This shelf, of which ten are needed a year, lies on the four 20 mm square posts of a robot's rear equipment bay and carries the upper frame's rear posts, with about 100 N from above, plus a stop button that people strike by hand. From the shelf's middle, as x/y in mm, the lower posts stand at ±70/±80. M5 screws from below hold upper posts at -70/±80 and a cable post at 70/-80; corner brackets beneath need M4 threads at -70/±58 and 48/±80. A switch housing hangs below on 3.5 mm screws at -51.5/±80, 12.5/±80 and -51.5/±25, and the 22 mm stop switch, with an anti-turn lug, sits at -30/-64.

All the neighbours meet this shelf from above or below, so a flat plate does the job. I laser-cut it from 6061-T6, 160 × 180 mm with 2 mm corners, which brings its edges flush with the outer faces of the posts.

It is 3 mm thick. The posts support it at all four corners, and the upper rear posts stand directly over lower ones, so their load goes straight through and does not bend the plate. What bends it is a blow on the stop button, which lies 16 mm from the line of the posts along one side.

Three 5.5 mm holes take the screws of the two upper posts and the cable post. The fourth corner carries nothing above and stays plain. Clinch nuts pressed into four 5.4 mm holes give the brackets their M4 threads, so no loose nut has to be held above the shelf. The switch hole is 22.5 mm with a 3.2 mm notch, which stops the switch turning when it is struck or released.

The model, in OpenSCAD:

```openscad
// Bay plate. The shelf's middle is at x = -273, y = 0, and its underside at z = 0.

$fn = 96;

CLEAR_4 = 4.5;  // ISO 273
CLEAR_5 = 5.5;
CLINCH_HOLE_4 = 5.4;
PANEL_HOLE = 22.5;  // IEC 60947, for 22 mm switches
PANEL_NOTCH = [3.2, 13];  // the notch's width and reach
PROFILE = 20;
FRAME_Y = 80;
REAR_POST_X = -343;
MID_POST_X = -203;
FRAME_PLATE_T = 3;
BAY_POSTS = [for (x = [REAR_POST_X, MID_POST_X], y = [-FRAME_Y, FRAME_Y]) [x, y]];
BRACKET_HOLE = 12;
BAY_NUTS = [for (s = [-1, 1], at = [[REAR_POST_X, s * (FRAME_Y - PROFILE / 2 - BRACKET_HOLE)],
                                    [MID_POST_X - PROFILE / 2 - BRACKET_HOLE, s * FRAME_Y]]) at];
SWITCH_BOX_X = -292.5;
SWITCH_BOX_SCREWS = concat(corners(32, 80), [[-32, -25], [-32, 25]]);
STOP_AT = [-303, -64];

function corners(x, y) = [for (i = [-1, 1], j = [-1, 1]) [i * x, j * y]];

module holes(points, d) {
    for (at = points)
        translate(at) circle(d = d);
}

// Its notch keeps a switch or socket from turning.
module panel_hole(at) {
    translate(at) {
        circle(d = PANEL_HOLE);
        translate([-PANEL_NOTCH[0] / 2, 0]) square(PANEL_NOTCH);
    }
}

module rounded(length, width, radius) {
    offset(r = radius)
        square([length - 2 * radius, width - 2 * radius], center = true);
}

module bay_plate() {
    linear_extrude(FRAME_PLATE_T)
        difference() {
            translate([(MID_POST_X + REAR_POST_X) / 2, 0])
                rounded(MID_POST_X - REAR_POST_X + PROFILE, 2 * FRAME_Y + PROFILE, 2);
            holes([for (i = [0:2]) BAY_POSTS[i]], CLEAR_5);
            holes(BAY_NUTS, CLINCH_HOLE_4);
            translate([SWITCH_BOX_X, 0]) holes(SWITCH_BOX_SCREWS, CLEAR_4);
            panel_hole(STOP_AT);
        }
}

bay_plate();
```
